- Holds a brake lever's blade on a handlebar and takes the thrust of the cable housing.
- Datum: the bar's axis at the inboard face of this part's clamp. "Forward" is away from the bar; "outboard" is along it.
- Bar: 22 mm. The next control may begin 16 mm outboard.
- Blade: 7 mm thick, turning on an M5 screw 22 mm forward and 8.5 mm outboard. At rest its back lies 3 mm outboard, from 52 to 73 mm forward, and needs a stop there.
- Wire: parallel to the bar, 66 mm forward. An M7 x 1 adjuster with 15 mm of thread below its lock ring enters from the inboard side.
- A wire with its nipple fitted must go in from the side.
- Load: 180 N at the fingers, 85 mm from the pivot, puts 350 N into wire and housing.
- Rain and salt; 40,000 a year.

At 40,000 a year a die casting pays, and A380 aluminium forms the groove, slots and clamp in one shot. The bracket is 15 mm wide along the bar, which leaves 1 mm to the next control.

The blade runs in a groove 7.4 mm wide at its floor. That floor is 3 mm thick and serves as the blade's stop. The side walls are 3 to 4 mm, with draft. Between pivot and bar the section carries 350 N × 44 mm = 15.4 N m. At the pivot hole that is about 60 MPa, well within the alloy's strength.

A boss carries the M7 thread over 16 mm. A slot opens it forward, so the wire is laid in rather than threaded. Behind the bar, a slit and one M5 screw pinch the clamp. The bar bore, pivot hole and threads are machined after casting; then it is tumbled and, with these plugged, powder coated.

The part in FreeCAD (millimetres):

```python
"""Lever bracket."""

import math

import FreeCAD as App
import Part
from FreeCAD import Vector

X = Vector(1, 0, 0)
Y = Vector(0, 1, 0)
Z = Vector(0, 0, 1)


def through(at, along, d, reach):
    return at - along * reach, along, d, 2 * reach


BAR_D = 22
LEVER_PIVOT = Vector(22, 0, 8.5)
LEVER_WIRE = 66
LEVER_FLOOR = 3
LEVER_HALF = 8
LEVER_W = 15
LEVER_PINCH = Vector(-20, 0, LEVER_W / 2)
SOCKET = 13
ADJUSTER_D = 7
# at, along, d, depth
LEVER_BRACKET_BORES = [
    through(Vector(0, 0, LEVER_W / 2), Z, BAR_D, 9),
    through(LEVER_PIVOT, Y, 5.1, 9),
    (Vector(LEVER_WIRE, 0, -SOCKET), Z, ADJUSTER_D, SOCKET + LEVER_FLOOR),
    (LEVER_PINCH + Y * LEVER_HALF, Y * -1, 5.5, LEVER_HALF - 1),
    (LEVER_PINCH - Y * LEVER_HALF, Y, 5, LEVER_HALF - 1),
]


def rounded(x_min, x_max, half, radius):
    """The corner arcs of a rounded rectangle, as (x, y, radius, start, end)."""
    left, right, side = x_min + radius, x_max - radius, half - radius
    return [
        (right, side, radius, 0, 90),
        (left, side, radius, 90, 180),
        (left, -side, radius, 180, 270),
        (right, -side, radius, 270, 360),
    ]


def outline(arcs, z, grow=0):
    """A wire through the arcs, joined by lines and offset outwards by grow."""
    corners = []
    for x, y, radius, start, end in arcs:
        # clockwise arcs are hollow
        r = radius + grow if end > start else radius - grow
        angles = [math.radians(a) for a in (start, (start + end) / 2, end)]
        corners.append([Vector(x + r * math.cos(a), y + r * math.sin(a), z) for a in angles])
    edges = []
    for corner, following in zip(corners, corners[1:] + corners[:1]):
        edges.append(Part.Arc(*corner).toShape())
        if corner[2].distanceToPoint(following[0]) > 1e-6:
            edges.append(Part.LineSegment(corner[2], following[0]).toShape())
    return Part.Wire(edges)


def drafted(arcs, z, height, taper):
    """The outline extruded upwards; it narrows if taper is positive."""
    grow = -height * math.tan(math.radians(taper))
    return Part.makeLoft([outline(arcs, z), outline(arcs, z + height, grow)], True, True)


def drill(body, bores):
    for at, along, d, depth in bores:
        body = body.cut(Part.makeCylinder(d / 2, depth, at, along))
    return body


def turned(outside):
    """Outside is a list of (diameter, z), with z rising."""
    points = [(0, outside[0][1])] + [(d / 2, z) for d, z in outside] + [(0, outside[-1][1])]
    profile = Part.makePolygon([Vector(x, 0, z) for x, z in points + points[:1]])
    return Part.Face(profile).revolve(Vector(0, 0, 0), Z, 360)


def slot_core(at, length, width, height):
    """A slot along x that narrows upwards."""
    low = width / 2
    high = low - height * math.tan(math.radians(2.5))
    section = [(-low, 0), (low, 0), (high, height), (-high, height), (-low, 0)]
    profile = Part.makePolygon([at + Vector(0, y, z) for y, z in section])
    return Part.Face(profile).extrude(X * length)


def slit_core(height):
    """The slit of a pinch clamp."""
    return slot_core(Vector(0, 0, 0), -34, 4.4, height)


def socket_core():
    """The slot that the wire is laid in through."""
    return slot_core(Vector(LEVER_WIRE, 0, -SOCKET), 14, 3.6, SOCKET + LEVER_FLOOR)


def lever_plan(end):
    """The bar with the clamp's round, blended with fillets of 2."""
    clamp, blend = 15.5, 2
    y = LEVER_HALF + blend
    x = math.sqrt((clamp + blend) ** 2 - y**2)
    a = math.degrees(math.atan2(y, x))
    corners = rounded(-26.5, end, LEVER_HALF, 2)
    return [
        corners[0],
        (x, y, blend, 270, 180 + a),
        (0, 0, clamp, a, 180 - a),
        (-x, y, blend, 360 - a, 270),
        corners[1],
        corners[2],
        (-x, -y, blend, 90, a),
        (0, 0, clamp, 180 + a, 360 - a),
        (x, -y, blend, 180 - a, 90),
        corners[3],
    ]


def lever_bracket_casting():
    end = LEVER_WIRE + 9
    body = drafted(lever_plan(end), 0, LEVER_W, 1.5)
    boss = turned([(13.4, -SOCKET), (14.2, -0.7), (15.6, 0)]).translated(Vector(LEVER_WIRE, 0, 0))
    channel = drafted(rounded(16, end + 4, 3.7, 1.5), LEVER_FLOOR, LEVER_W, -3)
    floor_edges = [e for e in channel.Edges if abs(e.CenterOfMass.z - LEVER_FLOOR) < 0.01]
    channel = channel.makeFillet(0.5, floor_edges)
    return body.fuse(boss).cut(channel).cut(slit_core(LEVER_W)).cut(socket_core())


result = drill(lever_bracket_casting(), LEVER_BRACKET_BORES)
Part.show(result)
```
